On the front of a robot's elbow this piece closes an opening 84 mm wide, carries the reducer that rolls the forearm, and holds the roll motor and its belt, under 280 N m of bending and 127 N m of roll torque. From the roll axis and the elbow's front face, the elbow has M6 threads at (±38.5, -48) and (±39, 95) and 5 mm pins at (±20, -56), and its opening runs from -34 to 96; the reducer seats 30 mm out with a 70 mm spigot, 3 mm long, and ten M4 screws on a 100 mm circle that reach 7 mm in. The motor, 61.8 mm up, hangs on a sliding plate with four M4 screws at (±36, 61.8 ±9), its 42 mm pulley ends 21 mm out, the belt on the other pulley is 60 mm across, a 138 mm collar turns 31 mm out, and 400 are made a year. At the roll's zero a 5 mm key enters a notch in the collar's rim at (69, 0) and one in this piece, and a hose clamp sits on the opposite side with two M5 screws 44 mm apart.

One 30 mm plate of 6061-T6 can be reducer seat, belt housing and cover at once. Milling it from plate gives sound threads and needs no pattern.

The belt room is cut 22 mm deep from the back, with radii of 34 and 25 mm, so belt and pulley clear its walls by 4 mm with the motor at the middle of its slide. The 8 mm floor that is left behind the reducer takes its 70 mm pilot. Two of the M4 screws stand over the room, and their 7 mm of reach just fits that floor. Bending pulls each by up to 4 × 280 / (10 × 0.1) = 1.1 kN, within an M4's preload.

The M6 heads are sunk 22 mm, clear of the turning collar. One pin fits a round hole and the other a slot, so they locate without fighting. The front 5 mm is cut to a round face, 137 mm across, to match the collar. Above that face this leaves only 3 mm of floor over the belt room, where no screw stands. The side also has threads for a hose clamp.

The model, in CadQuery:

```python
"""Belt case."""

import math
import cadquery as cq

PITCH = {4: 0.7, 5: 0.8}
CLEAR = {6: 6.6}
COUNTERBORE = {6: 11}
LEAD = 0.5
SLIDE = 0.01
SLOT_GIVE = 0.5  # each way: the second dowel of a pair stands in a slot that points at the first
ZERO_KEY = 5  # an axis is at zero when a key or a pin of this size enters the notches or holes of both its links


def up(z, x=0, y=0): return cq.Plane((x, y, z), (1, 0, 0), (0, 0, 1))


def down(z, x=0, y=0): return cq.Plane((x, y, z), (1, 0, 0), (0, 0, -1))


def rear(x, y=0, z=0): return cq.Plane((x, y, z), (0, -1, 0), (-1, 0, 0))


def polar(r, angle): return r * math.cos(math.radians(angle)), r * math.sin(math.radians(angle))


def circle(d, count, start): return [polar(d / 2, start + 360 * k / count) for k in range(count)]


def four(u, v): return [(-u, -v), (u, -v), (u, v), (-u, v)]


def pair(u, v=0): return [(-u, v), (u, v)]


def flipped(spots): return [(u, -v) for u, v in spots]


CASE_BOLTS, CASE_DOWELS = pair(38.5, -48) + pair(39, 95), pair(20, -56)
COLLAR_R, CASE_T, CASE_STEP, BELT_ROOM, J4_CENTRES = 69, 30, 5, 22, 61.8
BELT_CASE = [(0, 0, COLLAR_R), (61, 54, -12), (39, 94, 10), (-39, 94, 10), (-61, 54, -12), (4 - COLLAR_R, 32, 4), (4 - COLLAR_R, -32, 4)]
PLATE_BOLTS = four(36, 9)
J4_PILOT = 70
J4_BOLTS = circle(100, 10, 0)


def tangents(corners):
    """For each corner: where its arc begins, and where it ends."""
    normals = []
    for (u0, v0, r0), (u1, v1, r1) in zip(corners, corners[1:] + corners[:1]):
        turn = math.atan2(v1 - v0, u1 - u0) - math.acos((r0 - r1) / math.hypot(u1 - u0, v1 - v0))
        normals.append((math.cos(turn), math.sin(turn)))
    return [((u + r * a[0], v + r * a[1]), (u + r * b[0], v + r * b[1])) for (u, v, r), a, b in zip(corners, normals[-1:] + normals, normals)]


def outline(corners):
    arcs = tangents(corners)
    path = cq.Workplane("XY").moveTo(*arcs[-1][1])
    for start, end in arcs:
        path = path.lineTo(*start).tangentArcPoint(end, relative=False)
    return path.close()


def cutter(plane, spots, d, depth, drill, drill_depth):
    """The metal that one feature takes away, about its mouth."""
    tool = (
        cq.Workplane("XZ")
        .polyline([
            (0, -drill_depth - 0.18 * drill), (drill / 2, -drill_depth), (drill / 2, -depth),
            (d / 2, -depth), (d / 2, 2), (0, 2),
        ])
        .close()
        .revolve(360, (0, 0, 0), (0, 1, 0))
        .val()
    )
    return cq.Workplane(plane).pushPoints(spots).eachpoint(lambda spot: tool.moved(spot), True)


def tapped(plane, spots, m, depth):
    return cutter(plane, spots, m, depth, round(m - PITCH[m] + 0.001, 1), depth + 2 * PITCH[m])


def reamed(plane, spots, d, depth):
    return cutter(plane, spots, d, depth, round(d - 0.2, 1), depth + 1)


# round face and pilot of the reducer
part = (
    outline(BELT_CASE).extrude(CASE_T - CASE_STEP)
    .copyWorkplane(cq.Workplane(up(CASE_T - CASE_STEP)))
    .circle(COLLAR_R - 0.5).extrude(CASE_STEP)
    .copyWorkplane(cq.Workplane(up(CASE_T)))
    .circle(J4_PILOT / 2).cutBlind(-(CASE_T - BELT_ROOM + 1))
    .faces(">Z").edges().chamfer(LEAD)
)

# belt room
part = part.cut(outline([(0, 0, 34), (0, J4_CENTRES, 25)]).extrude(BELT_ROOM))

# motor plate screws
part = part.cut(tapped(down(0, 0, J4_CENTRES), PLATE_BOLTS, 4, 10))

# dowel and dowel slot
part = part.cut(reamed(down(0), flipped(CASE_DOWELS[:1]), 5, 9))
part = (
    part.copyWorkplane(cq.Workplane(up(0)))
    .pushPoints(CASE_DOWELS[1:])
    .slot2D(2 * SLOT_GIVE + 5 + SLIDE, 5 + SLIDE)
    .cutBlind(8)
)

# reducer screws
part = part.cut(tapped(up(CASE_T), J4_BOLTS, 4, 11))

# case screws
part = (
    part.copyWorkplane(cq.Workplane(up(CASE_T)))
    .pushPoints(CASE_BOLTS)
    .cboreHole(CLEAR[6], COUNTERBORE[6], 22)
)

# zero notch
part = (
    part.copyWorkplane(cq.Workplane(up(CASE_T)))
    .center(COLLAR_R + 3, 0)
    .slot2D(6 + ZERO_KEY, ZERO_KEY)
    .cutBlind(-(CASE_STEP - 1))
)

# arched face of the hose clamp, and its threads
arch = cq.Workplane(rear(-COLLAR_R, 0, 12.5)).center(7, 0).slot2D(58 + 21, 21).extrude(1, both=True)
part = part.cut(arch).cut(tapped(rear(1 - COLLAR_R, 0, 12.5), pair(22), 5, 9))

result = part
```
